- Needed: 600 a year of an end stop that catches a carriage when its drive fails to.
- It sits round a turning 12 mm ball screw, in a metal block.
- Seat, measured from the block's face: a 17.3 mm lip, 1.5 mm long, then a groove 18.2 mm in diameter and 1.5 mm long, with a floor at 3 mm.
- The carriage's flat steel end, which has a 14 mm hole for the screw, must meet it 17 mm from the block's face.
- Worst blow: 7.5 kg at 1,000 mm/s, or 3.75 J, and about 0.65 J from the screw, pulleys, belt and motor rotor, which turn with it at 3,000 rpm: 4.4 J in all.
- The carriage may go on for at most 7.5 mm after contact.
- Surroundings: grease, 10 to 40 °C.
- It must be replaceable without tools once the block is out.

A rubbery ring round the screw pushes evenly on the carriage's end. Polyurethane of 95 Shore A stands grease and wear. At 600 a year it is turned from tube, which needs no mould.

The ring is 18 mm outside and 13.5 mm inside, 0.75 mm clear of the screw all round. It is 20 mm long: 3 mm in the seat and 17 mm in front of it. Stopping 4.4 J in 7.5 mm takes 590 N on average, or 5.3 MPa on the 111 mm² section. The peak force, and how far the bore swells toward the screw, are to be tested.

An 18 mm bead squeezes through the 17.3 mm lip, helped by a 0.5 mm chamfer, and springs out in the groove. The 17.2 mm neck behind it sits in the lip.

The model, in build123d:

```python
"""X root bumper. z = 0 is the seat's floor, 3 mm behind the block's face; z points to the carriage."""

from collections import namedtuple
from dataclasses import dataclass
from build123d import *

BASE_LONG = 240
HOME = 70                       # carriage centre at the start of the stroke
Race = namedtuple("Race", "ball z high thick turn screws")
RACE_GAP = 0.2                                  # from the ball centres to the rail's and the slider's face
RELIEF_DEEP = 0.35
RETURN_PLAY = 0.3
NUT_FLANGE = 4
BLOCK_LONG = 12
BUMPER_D, BUMPER_BORE, BUMPER_SEAT = 18, 13.5, 3
BEAD, BEAD_NECK, BEAD_LEAD = 1.4, (17.2, 1.6), 0.5  # the bumper's bead, the neck behind it, and its lead-in
CAP_LONG = 10
HOUSING_LONG = 11


@dataclass(frozen=True)
class Module:
    name: str
    origin: tuple       # the motor end of the base's underside
    turn: tuple
    side: int           # the motor's side, along the module's y; the sensors lie opposite
    half: float         # half the base's width
    high: float
    room: float         # half the width inside
    axis: float         # height of the ball screw
    screw: float
    lead: float
    nut: tuple          # diameter, length, half the pitch of the flange screws
    race: Race
    body: float         # length of the slider and its races
    table: float        # half the width of its table
    grease: float       # the nipple, from the table's middle
    bumpers: tuple      # lengths at the root and at the tip
    flat: float         # half the length of the cover's flat
    nose: float         # half the cover's length
    tool: tuple         # the carriage's holes: half pitch along and across, thread, dowel
    pad: tuple          # length and width of a pad
    cover_screws: tuple
    mount: tuple        # the base's holes: half pitch across, thread, its depth, through hole, dowel
    block_screw_z: float
    centres: float      # from the ball screw to the motor
    motor_size: tuple   # length, and width of the lead housing
    beams: tuple        # sensors: limit, home, limit
    beam_y: float
    flag: float         # its length: the limits trip 1.5 or more outside the stroke
    shelf: float        # height of the sensors' seat

    waist = property(lambda m: m.room + 3)
    head = property(lambda m: m.room + 4.5)
    opening = property(lambda m: m.room - 3.5)
    slot_z = property(lambda m: m.high - 4.5)
    strip = property(lambda m: m.room + 0.25)
    magnet_y = property(lambda m: m.room - 1.3)
    clamp = property(lambda m: m.strip + 1.25)
    clamp_screw_y = property(lambda m: m.room - 6)
    end_screw_y = property(lambda m: m.half - 4.5)
    race_y = property(lambda m: m.room - RACE_GAP)
    race_deep = property(lambda m: m.race.ball / 2 + RELIEF_DEEP)
    return_bore = property(lambda m: m.race.ball + RETURN_PLAY)
    place = property(lambda m: Pos(m.origin) * Rot(*m.turn))
    carriage = property(lambda m: m.place * Pos(HOME, 0, 0))
    deck = property(lambda m: m.place * Pos(HOME, 0, m.high))
    # The drive's frame: z along the screw, away from the base; y toward the motor.
    drive = property(lambda m: m.place * Pos(0, 0, m.axis) * Rot(90 - 90 * m.side, 0, 0) * Rot(0, -90, 0))
    motor_turn = property(lambda m: 45 * m.side - 45)
    motor = property(lambda m: m.drive * Pos(0, m.centres, HOUSING_LONG) * Rot(0, 0, m.motor_turn))
    # The carriage's travel from home to each bumper.
    back = property(lambda m: BLOCK_LONG - BUMPER_SEAT + m.bumpers[0] + m.body / 2 - HOME)
    ahead = property(lambda m: BASE_LONG - BLOCK_LONG + BUMPER_SEAT - m.bumpers[1] - NUT_FLANGE - m.body / 2 - HOME)


X = Module("X", origin=(0, CAP_LONG + BASE_LONG, 0), turn=(0, 0, -90), side=-1, half=26, high=46, room=14, axis=23,
           screw=12, lead=20, nut=(22, 50, 9.5), race=Race(3.5, 8.2, 6.6, 3.7, 3.3, 3.2), body=68, table=25,
           grease=-7, bumpers=(20, 16), flat=43, nose=57.5, tool=(25, 20, 5, 4), pad=(12, 9),
           cover_screws=(12.5, 19.5), mount=(22, 5, 13, 4.4, 5), block_screw_z=26, centres=60, motor_size=(78, 26),
           beams=(62.5, 85, 177.5), beam_y=29, flag=12, shelf=26.5)
long = X.bumpers[0]

r, bore, neck, shoulder = BUMPER_D / 2, BUMPER_BORE / 2, BEAD_NECK[0] / 2, BEAD + BEAD_NECK[1]
with BuildPart() as p:
    with BuildSketch(Plane.XZ):
        Polygon((bore, 0), (r - BEAD_LEAD, 0), (r, BEAD_LEAD), (r, BEAD), (neck, BEAD), (neck, shoulder), (r, shoulder), (r, long), (bore, long), align=None)
    revolve(axis=Axis.Z)

result = p.part
```
